- The bar shares out a drone's battery current from its main switch to five motor controllers.
- Datum: y = 0 at the switch's body, z = 0 on the nylon block under the bar.
- The switch's copper tab is 20 wide. Its underside is at z 3 and it ends at y 12; it is soldered on.
- Leads soldered to the long edges: on each side two of 5.3 mm diameter, at y 17 and 25; on one side one more of 6.3 mm, at y 33.
- Block: 18 wide, with one 2.9 mm screw at y 27.
- An insulating wall begins at y 38.5.
- Current: 130 A for minutes, 420 A for a few seconds.
- Damp air is possible. 100 a year.

Copper carries the current with little heat and takes solder, so the bar is laser-cut from 3 mm sheet, tumbled, and tinned for the leads. The thickness just fills the space under the switch's tab.

At 20 mm wide the section is 60 mm²: 2.2 A/mm² in hover and 7 A/mm² at the peak. The whole bar has about 0.01 mΩ, so 130 A makes less than 0.2 W.

It runs from y 2 to 37. That gives the tab 10 mm of overlap, or 200 mm² of solder, room for all five leads along the edges, and 1.5 mm to the insulating wall. The bar stands 1 mm out over the block on each side, which keeps the block clear of the leads' joints. The tab and all leads are soldered on before the bar goes onto the block, because its nylon melts at about 180 °C, and the copper would carry the iron's heat into it. One 3.4 mm hole takes the screw, which only holds the bar down. The corners are rounded to 1 mm.

CAD program (CadQuery, mm):

```python
"""Plus bar. The switch's body ends at y = 670 here, and z = 0 is the middle of the bar's thickness."""

import cadquery as cq

BUS_W = 20
BUS_T = 3
PLUS_BAR = (672, 707)
PLUS_SCREW_Y = (697,)
CLEAR = {2.2: 2.4, 2.9: 3.2, 3: 3.4, 4: 4.5, 5: 5.5}
ends = PLUS_BAR
holes = PLUS_SCREW_Y

bar = (
    cq.Workplane("XY", origin=(0, sum(ends) / 2, 0))
    .rect(BUS_W, ends[1] - ends[0])
    .extrude(BUS_T / 2, both=True)
    .edges("|Z")
    .fillet(1)
)
screw_holes = (
    cq.Workplane("XY")
    .pushPoints([(0, y) for y in holes])
    .circle(CLEAR[3] / 2)
    .extrude(BUS_T, both=True)
)

result = bar.cut(screw_holes)
```
